The rear skin of a robot's hips and thighs runs from a knee seam at 440 mm above the floor to a waist seam at 912 mm. It meets the front skin in the vertical plane through the robot's middle, where the figure is 182 mm wide at the knee, 246 mm at 780 mm and 194 mm at the waist. Behind that plane it reaches 63, 86 and 64 mm at those heights. Gaps of 1.5 mm at knee and waist and 0.5 mm at the sides look right. A control panel, 98 × 64 mm with 8 mm corners, shows through at 790 mm. Two ABS formers inside, at 476 and 874 mm, hold it to the frame with M4 screws 14 mm each side of the middle, whose 7 mm heads go in from behind. It bears only knocks and hands. Thirty a year, painted gold.

A large, smooth, doubly curved skin at 30 a year suits sheet ABS, vacuum-formed over one simple tool. It takes paint, and glues to the ABS formers.

The figure is widest in the split plane, so this half draws straight off its tool without undercuts. The finished wall is 3 mm; the two formers keep it in shape, so the skin needs no ribs of its own. Its edges are trimmed square, each giving up half of its gap: 0.75 mm at knee and waist, and 0.25 mm along the sides.

The panel's window is routed to 101 × 67 mm with 9.5 mm corners. That leaves 1.5 mm all round, the same as the main seams, and lets the shell come off while the panel stays on the frame. Four 8 mm holes pass the screw heads through to the formers, so the screws don't clamp the painted skin.

The model, in build123d:

```python
"""Hip back."""

import math
from bisect import bisect
from functools import cache
from itertools import accumulate
from build123d import *

TORSO = [(440, 91, -75, 63, 2.2), (520, 92, -77, 64, 2.2), (600, 98, -82, 69, 2.2), (690, 112, -90, 78, 2.2), (780, 123, -96, 86, 2.2), (850, 117, -91, 81, 2.2),
         (912, 97, -79, 64, 2.2), (980, 93, -76, 60, 2.3), (1060, 100, -75, 60, 2.4), (1140, 109, -72, 64, 2.5), (1230, 121, -65, 69, 2.5), (1310, 130, -59, 70, 2.5),
         (1350, 130, -59, 68, 2.5), (1378, 121, -57, 63, 2.4), (1400, 102, -51, 55, 2.3), (1416, 74, -39, 44, 2.1), (1428, 34, -16, 22, 2)]
KNEE = 440
WAIST = 912
SEAM = 1.5
SIDE_SEAM = 0.5
WALL = 3
TIE_X = 14
FORMERS = {"Skirt": 476, "Hip": 874, "Rib": 1068, "Chest": 1278}
PANEL = (98, 64, 62)
PANEL_R = 8
PANEL_Z = 790
TIE_HOLE = 8
Y = Vector(0, 1, 0)
FAR = 500


def both(size):
    return -size, size


def grid(xs, ys, zs):
    """Every point with these coordinates."""
    xs, ys, zs = (v if isinstance(v, (tuple, list)) else [v] for v in (xs, ys, zs))
    return [Vector(x, y, z) for z in zs for y in ys for x in xs]


def block(x=both(FAR), y=both(FAR), z=(-FAR, 4 * FAR)):
    (x0, x1), (y0, y1), (z0, z1) = sorted(x), sorted(y), sorted(z)
    return Solid.make_box(x1 - x0, y1 - y0, z1 - z0, Plane((x0, y0, z0)))


def rod(d, start, way, length):
    return Solid.make_cylinder(d / 2, length, Plane(origin=start, z_dir=way))


def cut(*solids):
    add(list(solids), mode=Mode.SUBTRACT)


def keep(solid):
    add(solid, mode=Mode.INTERSECT)


def holes(d, points, way, depth):
    cut(*[rod(d, p, way, depth) for p in points])


def blend(rows, z):
    """The row at any height, on curves that never overshoot the given ones."""
    def rate(j):
        return [(v - u) / (rows[j + 1][0] - rows[j][0]) for u, v in zip(rows[j][1:], rows[j + 1][1:])]

    def slope(j):
        return rate(min(j, len(rows) - 2)) if j in (0, len(rows) - 1) else [2 * p * q / (p + q) if p * q > 0 else 0 for p, q in zip(rate(j - 1), rate(j))]

    k = min(max(bisect([row[0] for row in rows], z) - 1, 0), len(rows) - 2)
    step = rows[k + 1][0] - rows[k][0]
    t = (z - rows[k][0]) / step
    return [(1 + 2 * t) * (1 - t) ** 2 * a + t * (1 - t) ** 2 * step * p + t * t * (3 - 2 * t) * b + t * t * (t - 1) * step * q
            for a, b, p, q in zip(rows[k][1:], rows[k + 1][1:], slope(k), slope(k + 1))]


def radius(u, v, a, b, n):
    return (abs(u / a) ** n + abs(v / b) ** n) ** (-1 / n)


def oval(rows, widest=None):
    """The surface through rows, as a function of bearing and height; it is widest halfway from front to back, or at this y."""
    def surface(turn, z):
        a, front, back, n = blend(rows, z)
        mid, u, v = (front + back) / 2 if widest is None else widest, a * math.sin(turn), (back - front) / 2 * math.cos(turn)
        r = radius(u, v, a, back - mid if v > 0 else mid - front, n)
        return Vector(u * r, mid + v * r, z)
    return surface


def skin(surface, z0, z1, wall=0.0, rows=24, around=40):
    """A solid lofted through even sections of a surface, or the room inside its wall."""
    fine = [z0 + (z1 - z0) * k / 200 for k in range(201)]
    run = [0, *accumulate(max((surface(t, b) - surface(t, a)).length for t in (0, 1.6, 2, math.pi)) for a, b in zip(fine, fine[1:]))]
    wires = []
    for k in range(rows):
        along = run[-1] * k / (rows - 1)
        i = min(bisect(run, along) - 1, 199)
        z, ring = fine[i] + (fine[i + 1] - fine[i]) * (along - run[i]) / (run[i + 1] - run[i]), []
        for t in (2 * math.pi * j / around for j in range(around)):
            outward = (surface(t, z + 0.2) - surface(t, z - 0.2)).cross(surface(t + 0.01, z) - surface(t - 0.01, z)).normalized()
            ring.append(surface(t, z) - outward * wall)
        if k in (0, rows - 1):
            ring = [Vector(p.X, p.Y, sum(q.Z for q in ring) / around) for p in ring]
        wires.append(Wire([Edge.make_spline(ring, periodic=True, parameters=list(range(around + 1)))]))
    return Solid.make_loft(wires)


@cache
def hips(wall=0.0):
    return skin(oval(TORSO, 0), KNEE - 20, WAIST + 20, wall)


def ties(y, z):
    return grid(both(TIE_X), y, z)


def shell_half(body, side, z0, z1):
    """A formed half of the body: side is -1 in front and 1 behind."""
    add(body())
    keep(block(y=(side * SIDE_SEAM / 2, side * FAR), z=(z0, z1)))
    cut(body(WALL))


@cache
def make_hip_back():
    with BuildPart() as shell:
        shell_half(hips, 1, KNEE + SEAM / 2, WAIST - SEAM / 2)
        with BuildSketch(Plane.XZ):  # window for the rear panel
            with Locations((0, PANEL_Z)):
                RectangleRounded(PANEL[0] + 2 * SEAM, PANEL[1] + 2 * SEAM, PANEL_R + SEAM)
        extrude(amount=-FAR, mode=Mode.SUBTRACT)
        holes(TIE_HOLE, ties(0, (FORMERS["Skirt"], FORMERS["Hip"])), Y, FAR)
    return shell.part


result = make_hip_back()
```
